This plate closes the rear end of a welded rail cart and carries its two buffers; 120 are needed a year. Heights are from the wheel flanges' lowest point and widths from the centreline: the deck's underside is at 580, side skirts end at 992 wide and 440 high, girder webs butt against the plate at 665 and 831, the axle boxes' 12 mm seat plates do so from 800 to 885 wide at 275 to 287 high, and four deck ribs reach down to 480. Each buffer has a 180 × 280 flange centred at 740 wide and 405 high, with four M12 screws at 100 × 180 into weld nuts with 14.7 pilots, and may push with 13 kN; a gear unit behind the middle, up to 345 high, must stay reachable from the rear.

The buffers decide the shape. Their flanges reach down to 265, so the plate drops to 265 over a lobe from 590 to 880 on each side, which also backs the ends of the seat plates. The girder webs stand behind each flange and take the push end-on, so 10 mm of S235 is enough without stiffeners of its own.

Between the lobes the lower edge rises to 357. That covers the deck ribs and leaves the gear unit open from behind. At the outer ends the plate stops at 440, level with the skirts, and a sloping edge joins this to the lobe.

One laser-cut blank gives the whole outline with no bends. The eight nut holes are drilled 14.8, so each weld nut centres itself by its pilot, and no thread has to be cut in the plate.

The model, in build123d:

```python
"""Rear plate."""

from build123d import *

TREAD_D = 300
FLANGE_D = 350
RAIL_Z = (FLANGE_D - TREAD_D) / 2
DECK_W = 2000
DECK_Z = RAIL_Z + 565
OVERHANG = 8
PLATE = 10
UNDER_Z = DECK_Z - PLATE
SIDE_Y = DECK_W / 2 - OVERHANG
SKIRT_Z = 440
LOBE_Z = 265
WAIST_Z = 357
STEP_Y = 975
LOBE_OUT_Y = 880
LOBE_IN_Y = 590
WAIST_Y = 445
BUFFER_Y = 740
BUFFER_Z = 405
BUFFER_PITCH = (100, 180)
BUFFER_HOLES = [(i * BUFFER_PITCH[0] / 2, j * BUFFER_PITCH[1] / 2) for i in (-1, 1) for j in (-1, 1)]
WELD_NUT_HOLE = 14.8
SIDES = (-1, 1)


def outline(points, plane=Plane.XY):
    """A polygon; a third number on a corner rounds it."""
    with BuildSketch(plane) as sketch:
        Polygon(*[p[:2] for p in points], align=None)
        for p in points:
            if len(p) > 2:
                fillet(sketch.vertices().sort_by_distance((*p[:2], 0))[0], p[2])
    return sketch.sketch


def both_sides(half):
    return half + [(-p[0], *p[1:]) for p in reversed(half)]


END_OUTLINE = [(SIDE_Y, UNDER_Z), (SIDE_Y, SKIRT_Z), (STEP_Y, SKIRT_Z), (LOBE_OUT_Y, LOBE_Z), (LOBE_IN_Y, LOBE_Z), (WAIST_Y, WAIST_Z)]
NUT_PLACES = [(side * BUFFER_Y + x, BUFFER_Z + y) for side in SIDES for x, y in BUFFER_HOLES]
END_HOLES = [(x, y, WELD_NUT_HOLE) for x, y in NUT_PLACES]
points = both_sides(END_OUTLINE)
thickness = PLATE
holes = END_HOLES

with BuildPart() as part:
    with BuildSketch():
        add(outline(points))
        for x, y, d in holes:
            with Locations((x, y)):
                Circle(d / 2, mode=Mode.SUBTRACT)
    extrude(amount=thickness / 2, both=True)

result = part.part
```
